The right half of a robot column's skin, 100 a year. Coordinates in mm: x rearward, y from the middle plane, z above the floor.
- Outer surface: front at x −172, where the half width is 143, narrowing 1.5° rearward; below about z 700 the side flares outward, to a half width of about 154 at (128, 532) in x, z; back about x 154 at z 548, 76 at z 1060, 85 at z 1468.
- The cover below meets it along (−152, 850), (−78, 716), (30, 600), (128, 532) in x, z; the one above along (−149, 1315), (−60, 1398), (58, 1468).
- The front stays open to y 73 for a moving shelf.
- A rear door with its border needs an opening bounded by radius 472 about x 432, z 1036, from z 737 to 1321.
- Two brackets are cemented inside, x −20 to 8, at z 795 and 1285.
- Two 22 mm push buttons face sideways at (6, 1335) and (4, 1386).
- It bears its own weight and hand pressure.

A shell this tall, at a hundred a year, suits vacuum forming over a simple mould, with the edges and openings cut on a router. I use ABS, 3 mm thick, which also takes solvent cement for the brackets.

Splitting the column at its middle plane makes each half an open tray. The front and back walls taper by 1.5° away from that plane, so the tray lifts off its mould. The upper edge stops 1.5 mm short of the cover above, because separately fixed covers never line up exactly.

The door's opening bulges forward to x −40 at mid-height, but has drawn back to at least x 19 where the brackets sit, so they have whole wall behind them. The button holes are 22.3 mm and square to the tapered side. They lie above the opening, with more than 35 mm of wall between.

The part in CadQuery (millimetres):

```python
"""Column shell right."""

import math
import cadquery as cq

WALL, SEAM, GAP = 3, 0.2, 1.5  # the wall; how far each half stops from the middle plane; the gap under the cover above
DRAFT = 1.5  # the halves taper from the middle seam
BASE_W = 580
COLUMN_X, COLUMN_EDGE = -172, 20
COLUMN_PROFILE = [(-375, 455), (215, 385), (215, 418), (152, 548, 420), (106, 722, 1100), (72, 1060, 1800), (87, 1547, 24),
                  (-28, 1602, 175), (COLUMN_X, 1522, 24), (COLUMN_X, 672, 600), (-203, 533, 100)]  # x, z, radius
FLARE_X = -290  # the side's flare is drawn here, and runs back along the deck's slope
COLUMN_SECTION = [(40, 440), (40, 1700), (-146, 1700), (-146, 662, 600), (-178, 532, 100), (-375, 440)]  # y, z, radius
DECK_SLOPE = 6.9
SHELL_LOW = [(-400, 850), (-152, 850, 10), (-78, 716, 450), (30, 600, 600), (128, 532, 20), (400, 532)]
SHELL_TOP = [(-400, 1315), (-149, 1315, 10), (-60, 1398, 400), (58, 1468, 10), (400, 1468)]
DOOR_CENTRE, DOOR_R, DOOR_Z, GUIDE_W = (432, 1036), 457, (752, 1306), 15
SLOT_Y, SLOT_W, SLOT_Z = 65, 16, (607, 1483)  # the front's opening for the shelf, which runs past both edges of this part
SIDE_STOP, SIDE_RELEASE = (6, 1335), (4, 1386)  # x, z of the push buttons on the column's right side


def sin(degrees):
    return math.sin(math.radians(degrees))


def cos(degrees):
    return math.cos(math.radians(degrees))


def tan(degrees):
    return math.tan(math.radians(degrees))


def outline(workplane, corners):
    """A closed wire through corners (x, y) or (x, y, radius); the first corner is sharp."""
    points = [cq.Vector(*c[:2]) for c in corners]
    wire = workplane.moveTo(*corners[0])
    for k in range(1, len(corners)):
        at = points[k]
        if len(corners[k]) == 2:
            wire = wire.lineTo(at.x, at.y)
            continue
        radius = corners[k][2]
        back = (points[k - 1] - at).normalized()
        on = (points[(k + 1) % len(points)] - at).normalized()
        half = back.getAngle(on) / 2
        reach = radius / math.tan(half)
        start, end = at + back * reach, at + on * reach
        middle = at + (back + on).normalized() * (radius / math.sin(half) - radius)
        wire = wire.lineTo(start.x, start.y).threePointArc((middle.x, middle.y), (end.x, end.y))
    return wire.close()


def column_body(inset):
    """The left half of the column, solid: it narrows toward the back and flares into the deck."""
    run = cq.Vector(1, tan(DRAFT), -tan(DECK_SLOPE))
    start = cq.Vector(FLARE_X, 0, 0) + run * -120
    profile = outline(cq.Workplane("XZ"), COLUMN_PROFILE)
    section = outline(cq.Workplane("YZ", origin=start.toTuple()), COLUMN_SECTION)
    if inset:
        profile = profile.offset2D(-inset / cos(DRAFT), "intersection")
        section = section.offset2D(-inset, "intersection")
    flare = cq.Solid.extrudeLinear(cq.Face.makeFromWires(section.val()), run * 700)
    crease = cq.selectors.BoxSelector((-250, -150, 1400), (150, -130, 1700))
    return (
        profile.extrude(300, taper=DRAFT)
        .intersect(cq.Workplane(obj=flare))
        .edges(crease)
        .fillet(COLUMN_EDGE - inset)
    )


def under(seam, gap=GAP):
    """The upper edge of the cover below a seam."""
    return [(x, z - gap, *radius) for x, z, *radius in seam]


def between(low, high):
    """The room of a left cover that lies between two seams."""
    side = cq.Workplane("XZ", origin=(0, -SEAM, 0))
    return outline(side, low + under(high)[::-1]).extrude(BASE_W - SEAM)


def door_opening(grown):
    """The opening for the service door and its border, grown from the door's side view."""
    x, z = DOOR_CENTRE
    r, z0, z1 = DOOR_R + grown, DOOR_Z[0] - grown, DOOR_Z[1] + grown
    low, top = [(x - math.sqrt(r ** 2 - (h - z) ** 2), h) for h in (z0, z1)]
    return (
        cq.Workplane("XZ", origin=(0, 400, 0))
        .moveTo(*low)
        .threePointArc((x - r, z), top)
        .lineTo(400, z1)
        .lineTo(400, z0)
        .close()
        .extrude(800)
        .edges("|Y and (not >X)")
        .fillet(12 + grown)
    )


def slot_notch():
    return (
        cq.Workplane("YZ", origin=(COLUMN_X - 40, 0, sum(SLOT_Z) / 2))
        .rect(2 * SLOT_Y + SLOT_W, SLOT_Z[1] - SLOT_Z[0])
        .extrude(80)
    )


def make_column_shell_left():
    return (
        column_body(0)
        .cut(column_body(WALL))
        .intersect(between(SHELL_LOW, SHELL_TOP))
        .cut(door_opening(GUIDE_W))
        .cut(slot_notch())
    )


def on_column_side(x, z):
    """A workplane on the outside of the column's flat right side."""
    y = -COLUMN_SECTION[2][0] - (x - FLARE_X) * tan(DRAFT)
    return cq.Workplane(cq.Plane((x, y, z), (cos(DRAFT), -sin(DRAFT), 0), (sin(DRAFT), cos(DRAFT), 0)))


shell = make_column_shell_left().mirror("XZ")
for at in (SIDE_STOP, SIDE_RELEASE):
    shell = shell.cut(on_column_side(*at).circle(22.3 / 2).extrude(10, both=True))

result = shell
```
